- The turning output of a robot's wrist joint: the gear drives it from behind, and the next link is bolted to its front.
- Places in mm from its front face:
  - rubber seal for a 50 mm shaft, 4 wide, within 5.5 to 10.5
  - crossed roller bearing, bore 40, 10 wide: 10.5 to 20.5
  - clamp disc and gear cup, bore 16, with a diamond-coated friction shim, 0.15 thick, in front of each to carry the peak torque: 20.5 to 29, held by eight M3 screws on a 24 mm circle that reach 3.7 mm into the hub
- Next link: a recess of 50.04 mm, 4 deep, that centres it on the hub's front end; eight M4 screws on a 32 mm circle, reaching 7 mm in, and a 3 mm dowel at 21.5 mm radius.
- A cable tube, 11 mm outside and 9.5 inside, is held in the rear; the way goes on to the front.
- Peak torque 92 N m; tilting about 120 N m.
- Gear centred within hundredths of a millimetre; 360 a year.

Seal, bearing and gear must run true to each other, so their three seats are ground in one holding on a piece turned from tempered 42CrMo4. They are 50 mm for the seal, 39.99 for the bearing and 15.99 for the gear cup; the last two leave 0.01 mm of play. The step from 50 to 40 stops the bearing.

Eight M4 screws of class 12.9 grip the link with about 8 x 6.8 x 16 x 0.15 = 130 N m, more than the 92 N m peak. One dowel is therefore enough, and it also sets the angle.

The threads enter from both faces of a body only 20.5 mm long between them. They lie on different circles and are turned by half a pitch, and their core holes still end 2.7 mm apart. The cable tube gets an 18 mm deep seat of 11.03 mm, which ends on a shoulder; from there a 9.5 mm way leads to the front, with a 0.8 mm chamfer for the harness.

CAD program (build123d, mm):

```python
"""Small output hub. z runs to the rear from the joint housing's front face; the hub's own front face is at z = -5.5."""

import math
from collections import namedtuple
from types import SimpleNamespace as Sizes
from build123d import *

UP = (0, 0, 1)
DOWN = (0, 0, -1)
PITCH = {2: 0.4, 2.5: 0.45, 3: 0.5, 4: 0.7, 5: 0.8, 6: 1, 8: 1.25, 10: 1.5, 12: 1.75, 16: 2}
LEAD = 0.4  # lead-in chamfer
TRUE = 0.01  # play of a ground seat that centres a gear: together they leave 0.03 of run-out at the wave generator and at the flexspline
WAVE_GAP = 1
PINNED, DOWEL_LENGTHS = 0.02, {3: 8, 4: 8, 6: 10}  # a dowel: interference in one piece, and play in the other
DOWEL_PROUD = 3  # less than a joint's pilot is deep, so the pilot centres the pieces before the dowels meet their holes
SHIM = 0.15


def drive(**sizes):
    """The sizes of one joint cartridge, with its stations along z, inward from the housing's front face."""
    s = Sizes(**sizes)
    s.z_disc = s.wall + s.bearing[2]
    s.z_cup = s.z_disc + s.disc + 2 * SHIM
    s.z_hub = s.z_cup + s.boss_t - 1
    s.z_tube = s.z_hub - s.tube_seat
    s.z_spline = s.z_cup + s.cup
    s.z_plate = s.z_spline + s.spline_w
    s.z_washer = s.z_plate + s.pilot_h + 1
    s.z_front_ball = s.z_washer + WAVE_GAP
    s.z_motor = s.z_plate + s.plate
    s.z_coils = s.z_motor + 2
    s.z_stack = s.z_coils + (s.coils - s.stack) / 2
    s.z_rear_ball = s.z_coils + s.coils + 1
    s.z_brake = s.z_rear_ball + s.ball[2] + 1
    s.z_board = s.z_brake + s.brake_foot + s.standoff
    s.z_output_ring = s.z_board - READER[2] - READ_GAP - RING_T
    s.z_motor_ring = s.z_output_ring - READ_GAP - RING_T
    s.z_post = s.z_board + BOARD_T + s.post
    return s


BOARD_T = 1.6
RING_T = 3.5
READER = (3.6, 7, 2)
READ_GAP = 0.5
SMALL = drive(name="Small", bearing=(40, 65, 10), wall=5, nose=76, nose_pcd=70.5, nose_m=2.5, nose_n=8, nose_screw=10, nose_pin=3, hub=50, hub_out=5.5, seal=(58, 4), seam=7, disc=4,
              gear=20, cup=21.3, spline=70, spline_w=7.5, pilot=55, spline_pcd=62, spline_m=3, spline_n=12, spline_screw=20, case_flange=0, pitch_d=50.8,
              boss=32, boss_bore=16, boss_t=4, boss_pcd=24, boss_m=3, boss_screw=12, link_pcd=32, link_m=4, link_floor=7, link_screw=14, spot=10, dowel=3, dowel_r=21.5,
              stator=50, stack=18, coils=25, gap_d=35, rotor_bore=26, barrel=55, motor_flange=3, motor_nm=0.54, rpm=4800, rated=52, peak=92, brake_name="Wrist", brake_nm=0.5,
              grams=dict(spline=130, cup=56, wave=78, stator=136, rotor=54, bearing=160),
              ball=(15, 24, 5), ball_name="6802", circlip=False, washer=(20.2, 23.6, 0.3), waves=3, preload=28, seat=14, tight=0.025, flats=13.7, ring_bore=13.5, shaft_bore=12, tube=(11, 9.5), tube_stock=11.5, tube_seat=18, tube_seal=(17, 4), brake=(47, 10.5), brake_foot=2, post_r=23.5, post_m=2.5, standoff=19,
              post=7, board_d=56, ring_d=(34, 22), plate=4, pilot_h=1.5, rear="Wrist", pins=(0,), lead=3, lead_r=22.5, cable=4.5, plug=(7.5, 4, 7.5), plug_r=15.5, plug_pin=1.6, plug_a=15,
              motor_plug=(9, 13.5, 5.2), motor_plug_a=15, peak_a=14, phase_pitch=4.3, motor_at=135, out_at=180)
Holes = namedtuple("Holes", "at along d depth kind lead", defaults=["plain", 0])  # kind: plain, ream, tap, tap through, tap fine, spot; lead: a chamfer at the mouth


def ring_of(pcd, count, z, start=0):
    return [(pcd / 2 * math.cos(a), pcd / 2 * math.sin(a), z) for a in (math.radians(start + k * 360 / count) for k in range(count))]


def polar(r, angle, z=0):
    return (r * math.cos(math.radians(angle)), r * math.sin(math.radians(angle)), z)


def facing(at, along):
    return Location(Plane(at, z_dir=along))


def broken(corners):
    """A closed outline in which each corner (r, z, size) is chamfered."""
    outline = []
    for before, here, after in zip(corners[-1:] + corners, corners, corners[1:] + corners[:1]):
        for other in (before, after) if len(here) > 2 else ():
            share = here[2] / math.dist(here[:2], other[:2])
            outline.append((here[0] + (other[0] - here[0]) * share, here[1] + (other[1] - here[1]) * share))
        outline += [here] if len(here) == 2 else []
    return outline


def spun(corners):
    """An outline (r, z) revolved about z."""
    with BuildPart(mode=Mode.PRIVATE) as body:
        with BuildSketch(Plane.XZ):
            with BuildLine():
                Polyline(*broken(corners), close=True)
            make_face()
        revolve(axis=Axis.Z)
    return body.part


def sleeve(bore, d, z0, z1, edge=0):
    return [(r / 2, z, edge) if edge and r else (r / 2, z) for r, z in ((bore, z0), (d, z0), (d, z1), (bore, z1))]


def bores(groups):
    """The room that groups of holes take. A blind thread has its core hole three pitches deeper."""
    rooms = []
    for g in groups:
        outline = sleeve(0, g.d, 0, g.depth)
        if g.kind == "tap":
            core, floor = (g.d - PITCH[g.d]) / 2, g.depth + 3 * PITCH[g.d]
            outline[3:] = [(core, g.depth), (core, floor), (0, floor)]
        if g.lead:
            outline[1:2] = [(g.d / 2 + g.lead, 0), (g.d / 2, g.lead)]
        room = spun(outline)
        rooms += [facing(at, g.along) * room for at in g.at]
    return rooms


def dowel_holes(d, at, along, pressed, proud=DOWEL_PROUD):
    if pressed:
        return Holes(at, along, round(d - PINNED, 2), DOWEL_LENGTHS[d] - proud + 0.5, "ream")
    return Holes(at, along, round(d + PINNED, 2), proud + 1, "ream", LEAD)


def hub_pins(s, z):
    """Their pattern is the same from either side of the face."""
    return [polar(s.dowel_r, angle - s.pins[-1] / 2, z) for angle in s.pins]


def hub_seats(s):
    """The ground seats, as (diameter, from, to): the seal's land, the main bearing's journal and the flexspline's spigot."""
    return [(s.hub, -s.hub_out, s.wall), (s.bearing[0] - TRUE, s.wall, s.z_disc), (s.boss_bore - TRUE, s.z_disc, s.z_hub)]


def hub_outline(s, stock=0.0):
    (land, _), (journal, seat), (spigot, _) = [(d / 2 + stock, end) for d, _, end in hub_seats(s)]
    tube, way, lead = (s.tube[0] + 0.03) / 2, s.tube[1] / 2, LEAD + stock
    return [(way, -s.hub_out, 0.8), (land, -s.hub_out, lead), (land, s.wall, lead), (journal, s.wall), (journal, seat, lead), (spigot, seat), (spigot, s.z_hub, lead), (tube, s.z_hub, LEAD),
            (tube, s.z_tube), (way, s.z_tube)]


def hub_holes(s):
    return [Holes(ring_of(s.link_pcd, 8, -s.hub_out, 22.5), UP, s.link_m, s.link_screw - s.link_floor + 2, "tap"), dowel_holes(s.dowel, hub_pins(s, -s.hub_out), UP, True),
            Holes(ring_of(s.boss_pcd, 8, s.z_disc), DOWN, s.boss_m, s.boss_screw - s.boss_t - s.disc + 1.2, "tap")]


corners = hub_outline(SMALL)
groups = hub_holes(SMALL)

with BuildPart() as piece:
    add(spun(corners))
    for group in groups:
        add(bores([group]), mode=Mode.SUBTRACT)

result = piece.part
```
